A small linear actuator lies along the top of a fire nozzle, and its rear eye needs a support. From the nozzle's axis, the flat seat for that support lies 51 mm out, is 18 mm across and has an M6 thread in its middle. The eye is centred 90 mm out; it is 12 mm thick, 18 mm across and has a 6.2 mm bore. One M6 screw runs through eye and support into the seat. The actuator pushes and pulls along the nozzle with up to 500 N, in spray and heat, and 100 supports are needed a year.

The actuator's force acts 39 mm above the seat: 500 N × 39 mm = 19.5 N·m. A bare M6 screw, with about 11 mm³ of section modulus, would bend at once, so the screw should only clamp, and a spacer tube should take the moment.

A tube 15 mm outside with a 6.6 mm hole has 319 mm³, which gives 61 MPa. To keep its foot seated all round, the screw must press it on with more than those 61 MPa: 61 MPa × 142.5 mm² = 8.7 kN. A stainless M6 of class 70 gives only about 6 kN, and the foot would open on one side at full force. So the screw must be of class 10.9, zinc-flake coated against the spray, and tightened to 10 kN. The tube fits the 18 mm seat with room to spare and bears on most of the eye's face. Its length follows from the two faces: 90 - 6 - 51 = 33 mm.

I make it from 304 bright bar, which needs no coating in the spray. The outside stays as sold; the lathe only faces, drills and parts off. Square ends matter most, because they set the eye straight.

The part in CadQuery (millimetres):

```python
"""Actuator post rear. z = 0 is its foot, 51 from the nozzle's axis; z points outward."""

import cadquery as cq

COLLAR_D = 106
ACTUATOR_X = 90
ACTUATOR_EYE_T = 12
ACTUATOR_POST_D = 15
SPOT_DEPTH = 2
CLEAR = {3: 3.4, 4: 4.5, 5: 5.5, 6: 6.6, 8: 9, 10: 10.5, 12: 12.5, 16: 16.5, 20: 20.5, 22: 22.5}
POST_FOOT = COLLAR_D / 2 - SPOT_DEPTH
bore = CLEAR[6]
d = ACTUATOR_POST_D
length = ACTUATOR_X - ACTUATOR_EYE_T / 2 - POST_FOOT

result = cq.Workplane("XY").circle(d / 2).circle(bore / 2).extrude(length)
```
